An optical sensor must see whether a part is left at the bottom of a stack magazine. The datum is the magazine's axis on the surface where the parts slide. The sensor aims at the part's side 25 mm from the axis and 12 mm up, on a heading halfway between the belt's direction and the operator, and looks down at 30 degrees with its face 24 mm from the part. It is an M12 barrel, 52 mm long, held between two nuts, 17 mm across flats. The bracket fixes to a post whose flat face stands square to the belt, 25 mm downstream of the axis; its vertical 10 mm slot is 75 mm toward the operator and takes an M6 hammer nut. A corner bracket holds the post's foot on the same face: it is 44 mm wide, centred on the slot, and its 6 mm thick leg reaches 27 mm above the datum. A tube clamp begins 109 mm above the datum. The room is dry and the load only the sensor; one a year.

Two planes are given: the post's face, and one square to the sensor's line of sight. They meet in a line that leans about 39 degrees from the vertical. If the sheet is folded along that line, a single bend of 52 degrees produces both the heading and the downward tilt, with no twisted or welded piece.

I use 3 mm 5052 aluminium, 36 mm wide, laser-cut and bent; it carries only a small sensor. The tab's 12.5 mm hole sits 22 mm behind the sensing face, so the barrel has thread for a nut on each side and can be moved to trim the 24 mm distance.

One 6.6 mm hole takes the M6 screw. It lies 9 mm off the strip's middle, which brings it onto the post's slot about 70 mm above the datum. The bracket's top stays near 86 mm, below the tube clamp. Loosening the screw lets the bracket slide up the slot for height; downward it has only about 1 mm before its lower edge meets the corner bracket.

The model, in build123d:

```python
"""Magazine sensor bracket. Aims a sensor at the lowest part; x = 0 lies on the post, and z is its bend."""

from build123d import *

CLEAR = {3: 3.4, 4: 4.5, 5: 5.5, 6: 6.6, 8: 9, 10: 11}  # ISO 273 medium
PROFILE = 50
CONVEYOR_W = 100
SIDE = CONVEYOR_W / 2
UPRIGHT_Y = SIDE + PROFILE / 2
PART_D = 50
THIN = 1.5
SHEET, SHEET_R = 3, 4  # aluminium sheet and its inside bend radius
FEED_BEAM_TOP = 450
MAGAZINE_X = -390
TABLE_T = 5
TABLE_TOP = FEED_BEAM_TOP + TABLE_T
RISER_H = 14.5
SLIDE_TOP = TABLE_TOP + RISER_H + THIN
EMPTY_TURN, EMPTY_RISE, EMPTY_UP, EMPTY_GAP = 45, 30, 12, 24
EMPTY_W, EMPTY_REACH, EMPTY_RIM, EMPTY_ASIDE = 36, 22, 14, 9  # its bracket
X, Y, Z = Vector(1, 0, 0), Vector(0, 1, 0), Vector(0, 0, 1)
ON_BASE = (Align.CENTER, Align.CENTER, Align.MIN)
CUT = Mode.SUBTRACT


def facing(at, way, x=None):
    """A place at a point, with its z along way."""
    return Plane(origin=at, z_dir=way, x_dir=x).location


def boss(d, at, way, length, mode=Mode.ADD):
    with Locations(facing(at, way)):
        Cylinder(d / 2, length, align=ON_BASE, mode=mode)


def hole(d, at, way, depth):
    boss(d, at, way, depth, CUT)


def outline(points, plane=Plane.XY):
    """A face through (u, v) or (u, v, corner radius)."""
    face = Face(Wire.make_polygon([p[:2] for p in points]))
    for u, v, radius in (p for p in points if len(p) > 2):
        face = face.fillet_2d(radius, [face.vertices().sort_by_distance((u, v, 0))[0]])
    return plane * face


def folded(line, thickness, radius, plane):
    """The section of a bent sheet that lies to the left of a line."""
    points = [Vector(*p) for p in line]
    ways = [(b - a).normalized() for a, b in zip(points, points[1:])]
    near, far = [], []
    for point, before, after in zip(points, [ways[0], *ways], [*ways, ways[-1]]):
        other = point + Z.cross(before + after) * (thickness / (1 + before.dot(after)))
        turn = before.cross(after).Z
        radii = [(radius + thickness,), (radius,)][:: 1 if turn > 0 else -1] if abs(turn) > 1e-6 else [(), ()]
        near.append((point.X, point.Y, *radii[0]))
        far.append((other.X, other.Y, *radii[1]))
    return outline(near + far[::-1], plane)


EMPTY_WAY = X.rotate(Axis.Y, -EMPTY_RISE).rotate(Axis.Z, -EMPTY_TURN)  # from the part to the sensor
EMPTY_FACE = Vector(MAGAZINE_X, 0, SLIDE_TOP + EMPTY_UP) + X.rotate(Axis.Z, -EMPTY_TURN) * PART_D / 2 + EMPTY_WAY * EMPTY_GAP
EMPTY_TAB = Y.rotate(Axis.Z, -X.get_angle(EMPTY_WAY))  # the way of the bracket's tab, from its bend
EMPTY_SEAT = EMPTY_FACE + EMPTY_WAY * EMPTY_REACH
EMPTY_HOLE = (EMPTY_SEAT.X - MAGAZINE_X - PROFILE / 2) / EMPTY_TAB.X
EMPTY_BRACKET = Location(Plane(EMPTY_SEAT, X, EMPTY_WAY.cross(X))) * Pos(-EMPTY_TAB * EMPTY_HOLE)
EMPTY_SCREW = Vector(0, (-UPRIGHT_Y - (EMPTY_BRACKET * Pos(0, 0, EMPTY_ASIDE)).position.Y) / Plane(EMPTY_BRACKET).y_dir.Y, EMPTY_ASIDE)  # on the post's slot
EMPTY_LINE = [tuple(EMPTY_TAB * (EMPTY_HOLE + EMPTY_RIM))[:2], (0, 0), (0, EMPTY_SCREW.Y - EMPTY_RIM)]

with BuildPart() as bracket:
    extrude(folded(EMPTY_LINE, SHEET, SHEET_R, Plane.XY), EMPTY_W / 2, both=True)
    hole(CLEAR[6], EMPTY_SCREW, X, SHEET)
    hole(12.5, EMPTY_TAB * EMPTY_HOLE, EMPTY_TAB.cross(Z), SHEET)

result = bracket.part
```
